This wheel on a changeover switch's 10 mm square handle shaft gives the handle its positions: O, and 90 degrees to each side. Distances run forward from the front cam's face.

- 0 and 15.5 mm: it fills the space between cam and handle hub. The hub has a slot 4.4 mm wide and 3.3 mm deep on one side, toward the roller at O, in a boss that ends 7.9 mm from the axis, and must fit one way only.
- Up to 1.4 mm: pin heads move past, outside 17 mm radius.
- 4.3 to 12.3 mm: an 8 mm index roller slides radially in a channel that the wheel must close from behind. Its spring gives 35 N with the roller's centre at 17.3 mm radius, and 6 N more per mm outward.
- 4.5 to 12.5 mm: two fixed stop faces, above and below the axis, 21.3 to 25.3 mm from it and offset 3 mm toward the roller.
- 6.4 mm: the shaft's 3 mm cross hole, square to the roller's path at O, for a 3 x 20 mm spring pin.
- 9.5 to 14.5 mm: a 20.3 mm bearing bore. Up to 12.5 mm the bearing is 25 mm across outside.

Radius at most 45 mm. The stops must take 15 N m. 10,000 a year.

Detent, end stop, bearing and hub key all sit on one axis, so one zinc die casting does all four jobs.

Four lobes of 8.5 mm radius, 9.7 mm from the axis, leave a valley every 90 degrees. Between valleys the roller rises 4.9 mm and its spring goes from 35 to about 65 N. A disc of 38 mm radius behind the lobes keeps the roller in its channel. It is 2.3 mm thick and clears the pin heads by 0.5 mm.

The stop lug is 6 mm wide. Half of that equals the stops' 3 mm offset, so it lands at 90 degrees. At 23.3 mm, 15 N m makes 640 N on about 4 x 7.2 mm, or 22 N/mm².

A 20 mm journal runs in the bearing, and a 4 mm dog on one side of its face lets the hub on one way only. Pockets behind the lobes leave walls of about 2 mm outside and in front of them for casting, and 3.4 mm toward the shaft. Under the valleys the metal stays up to 6.6 mm thick. A drilled 3 mm cross hole takes the pin to the shaft.

CAD program (FreeCAD, mm):

```python
"""Index star. The index roller stands on its disc and is drawn into the valleys between the lobes.

Z runs forward from the switch's mounting plate: the front cam's face is at CAM_FRONT, z = 116.
X points to the index roller, with the handle at O.
"""

import math
import FreeCAD as App
import Part
from FreeCAD import Vector

CAST_DRAFT = 2
PLAY = 0.2
NOSE = 131
DECK = 57.5
SHEET = 2
FLANGE_T = 2.5
OUTPUT_T = 5
ROD_Z = DECK + 0.1
RING_T = 5
RING_Z = ROD_Z + SHEET + PLAY
FLANGE_Z = RING_Z + RING_T + PLAY
PILLAR_H = 24
TOP_FLANGE_Z = FLANGE_Z + FLANGE_T + PILLAR_H
OUTPUT_Z = TOP_FLANGE_Z + FLANGE_T + 0.3
LINK_T = 4
CAM_T = 4
CARRIER_T = 3
CARRIER_Z = OUTPUT_Z + OUTPUT_T + 1.1 + LINK_T + PLAY
CARRIER_TOP = CARRIER_Z + CARRIER_T
LINK_ZS = [CARRIER_Z - PLAY - LINK_T, CARRIER_TOP + PLAY]
CAM_FRONT = LINK_ZS[1] + LINK_T + PLAY + CAM_T
HEAD_T = 1.4
STAR_R, STAR_Z, STAR_TOP, JOURNAL = 38, CAM_FRONT + HEAD_T + 0.5, CAM_FRONT + 4.2, 20
LOBE_R = 8.5
LOBE_AT = 9.7
LOBE_TOP = STAR_TOP + 5
LUG_W = 6
LUG_H = 7.5
STOP_R = 25.3
DOG = (5.5, 9.5, -2, 2)
SHAFT = 10
CROSS_PIN_D = 3
CROSS_PIN_Z = STAR_TOP + 2.2
SOCKET = SHAFT + 0.15
SHAFT_CORNER = 0.5
HUB_Z = NOSE + 0.5


def patch(x0, x1, y0, y1, z0, z1, draft=1):
    """A block by its sides at z0, narrowing by the draft towards z1."""
    wires = []
    for z in (z0, z1):
        d = abs(z - z0) * math.tan(math.radians(draft))
        a, b = Vector(x0 + d, y0 + d, z), Vector(x1 - d, y0 + d, z)
        c, e = Vector(x1 - d, y1 - d, z), Vector(x0 + d, y1 - d, z)
        wires.append(Part.makePolygon([a, b, c, e, a]))
    return Part.makeLoft(wires, True, True)


def boss(radius, z0, z1, x=0, y=0, draft=1, true_at=None):
    """A round boss from z0 to z1, narrowing by the draft; it has its radius at z0, or at true_at."""
    slope = math.tan(math.radians(draft))
    height = abs(z1 - z0)
    r0 = radius if true_at is None else radius + abs(true_at - z0) * slope
    way = Vector(0, 0, 1 if z1 > z0 else -1)
    return Part.makeCone(r0, r0 - height * slope, height, Vector(x, y, z0), way)


def diagonal(radius):
    """Four places on a circle, at 45 degrees to the axes."""
    angles = [math.radians(a) for a in (45, 135, 225, 315)]
    return [(radius * math.cos(a), radius * math.sin(a)) for a in angles]


def rounded_square(side, radius, z):
    c = side / 2 - radius
    corners = [(c, c), (-c, c), (-c, -c), (c, -c)]
    arcs = [Part.makeCircle(radius, Vector(x, y, z), Vector(0, 0, 1), 90 * i, 90 * i + 90)
            for i, (x, y) in enumerate(corners)]
    edges = []
    for arc, following in zip(arcs, arcs[1:] + arcs[:1]):
        edges += [arc, Part.makeLine(arc.Vertexes[-1].Point, following.Vertexes[0].Point)]
    return Part.Wire(edges)


def star_socket():
    d = (HUB_Z - CAM_FRONT) * math.tan(math.radians(1))
    return Part.makeLoft([
        rounded_square(SOCKET + 2 * d, SHAFT_CORNER + d, CAM_FRONT),
        rounded_square(SOCKET, SHAFT_CORNER, HUB_Z),
    ], True, True)


drilled = True

disc = boss(STAR_R, STAR_Z, STAR_TOP)
# flat for the gate
disc = disc.common(patch(-STAR_R - 2, STAR_R - 0.5, -STAR_R - 2, STAR_R + 2, STAR_Z, STAR_TOP))

journal = boss(JOURNAL / 2, STAR_Z, CAM_FRONT)
lobes = [boss(LOBE_R, STAR_TOP, LOBE_TOP, x, y) for x, y in diagonal(LOBE_AT)]
lobes.append(patch(-JOURNAL / 2 - 4, 0, -LUG_W / 2, LUG_W / 2, STAR_TOP, LOBE_TOP))
hub = boss(JOURNAL / 2, LOBE_TOP, HUB_Z, true_at=NOSE)
# stop lug
lug = patch(-STOP_R, -JOURNAL / 2 - 3.2, -LUG_W / 2, LUG_W / 2, STAR_TOP, STAR_TOP + LUG_H)
# a dog lets the hub on one way only
dog = patch(*DOG, HUB_Z, HUB_Z + 3)

star = disc.multiFuse([journal] + lobes + [hub, lug, dog]).removeSplitter()

# coring
for x, y in diagonal(JOURNAL / 2 + 3.3):
    star = star.cut(boss(2.7, STAR_Z, LOBE_TOP - 2, x, y, draft=CAST_DRAFT))
star = star.cut(star_socket())
if drilled:
    star = star.cut(Part.makeCylinder(CROSS_PIN_D / 2, 2 * STOP_R, Vector(0, -STOP_R, CROSS_PIN_Z), Vector(0, 1, 0)))

result = star.removeSplitter()
Part.show(result)
```
